- This is the fixed axle of a hub-motor drive wheel. The wheel turns round it.
- Datum: z = 0 at the tyre's middle, z pointing outward.
- Two 6003 ball bearings (17 × 35 × 10): one from z = 18 to 28, one from −30.2 to −20.2. Their outer rings turn with the wheel.
- Stator: 20 mm bore from z = −8 to 14, with a 6 mm keyway for a 6 × 6 × 16 key.
- Clamp: from z = −36 to −66, a slot 17.2 mm wide whose top and bottom faces close to 14 mm.
- Four 1.9 mm leads start beside the stator near z = −15 and must leave at the inner end. Where they enter and leave the axle, silicone bushes for 8 mm holes keep them off the edges.
- Load: 650 N upward at z = 0, shock included; 12 N m of motor torque.
- Surroundings: wet floors and disinfectant fog.
- 400 a year.

The axle is a cantilever, worst loaded where the clamp begins: 650 N × 36 mm = 23.4 N m. There it has two flats 14 mm apart and an 8 mm bore, with a section modulus of about 390 mm³. That gives 60 MPa. The axle is of stainless 1.4057, quenched and tempered to a yield point of at least 600 MPa, ten times that stress, so it has ample reserve for shocks. 42CrMo4 would bear the load too, but it rusts in wet disinfectant fog, and a blackened skin hardly protects it: rust would lock the inner bearing on its journal. The bearings' own rings are of plain bearing steel and can still rust, so the journals are greased after the stator is fitted and before the bearings go on.

It is turned from bar with every shoulder in place. A 22 mm collar ends at z = −20 for the inner bearing, and the 20 mm stator seat ends at z = 18 for the outer one. That leaves 0.2 mm of end float. The load on the inner rings always points the same way, so they may slide on. The journals are therefore ground to 16.99 mm, and the inner shank is thinned to 16.9 so that the bearing passes easily.

The flats take the motor's torque in the clamp. The 8 mm bore stops at z = −10, where a cross hole at z = −15 lets the leads in. The steel beneath the stator seat stays solid apart from its 3.5 mm deep keyway.

CAD program (CadQuery, mm):

```python
"""Axle, of stainless steel 1.4057, quenched and tempered to a yield point of at least 600 MPa; its journals are greased before the bearings go on.
stock: what is left on each side of the journals for grinding."""

import cadquery as cq

TYRE_W = 46
RIM_FLOOR = 18
COVER_SPIGOT = 3
COVER_FACE = -TYRE_W / 2 + COVER_SPIGOT
BEARING_BORE = 17
BEARING_W = 10
JOURNAL_D = BEARING_BORE - 0.012
AXLE_END, AXLE_FLAT_FROM, AXLE_FLATS, AXLE_BORE = -68, -36, 14, 8
AXLE_COLLAR_D, STATOR_SEAT_D, STATOR_SEAT_FROM, LEAD_HOLE_Z, LEAD_HOLE_D = 22, 20, -8, -15, AXLE_BORE
KEY, KEY_Z, KEY_DEPTH = (6, 6, 16), 4, 3.5  # DIN 6885 A
REAR = "XZ"  # its normal points to -y, which is down when the axle is clamped

AXLE_TIP, JOURNAL_FROM = RIM_FLOOR + BEARING_W, COVER_FACE - BEARING_W - 1.5
stock = 0

journal, shank = JOURNAL_D + 2 * stock, BEARING_BORE - 0.1
tip_chamfer = 0.8 + stock

axle = (
    cq.Workplane("XZ")
    .polyline([
        (0, AXLE_END),
        (shank / 2 - 0.8, AXLE_END),
        (shank / 2, AXLE_END + 0.8),
        (shank / 2, JOURNAL_FROM),
        (journal / 2, JOURNAL_FROM + 1),
        (journal / 2, COVER_FACE),
        (AXLE_COLLAR_D / 2, COVER_FACE),
        (AXLE_COLLAR_D / 2, STATOR_SEAT_FROM),
        (STATOR_SEAT_D / 2, STATOR_SEAT_FROM),
        (STATOR_SEAT_D / 2, RIM_FLOOR - 0.4),
        (STATOR_SEAT_D / 2 - 0.4, RIM_FLOOR),
        (journal / 2, RIM_FLOOR),
        (journal / 2, AXLE_TIP - tip_chamfer),
        (journal / 2 - tip_chamfer, AXLE_TIP),
        (0, AXLE_TIP),
    ])
    .close()
    .revolve(360, (0, 0, 0), (0, 1, 0))
)

bore = (
    cq.Workplane("XY", origin=(0, 0, AXLE_END))
    .circle(AXLE_BORE / 2)
    .extrude(LEAD_HOLE_Z + LEAD_HOLE_D / 2 + 1 - AXLE_END)
)
flats = (
    cq.Workplane("XY", origin=(0, 0, AXLE_END))
    .pushPoints([(0, k * (AXLE_FLATS / 2 + 5)) for k in (-1, 1)])
    .rect(30, 10)
    .extrude(AXLE_FLAT_FROM - AXLE_END)
)
lead_hole = (
    cq.Workplane(REAR, origin=(0, AXLE_COLLAR_D, LEAD_HOLE_Z))
    .circle(LEAD_HOLE_D / 2)
    .extrude(AXLE_COLLAR_D)
)
keyway = (
    cq.Workplane(REAR, origin=(0, STATOR_SEAT_D, KEY_Z))
    .slot2D(KEY[2], KEY[0], 90)
    .extrude(STATOR_SEAT_D / 2 + KEY_DEPTH)
)

result = axle.cut(bore).cut(flats).cut(lead_hole).cut(keyway)
```
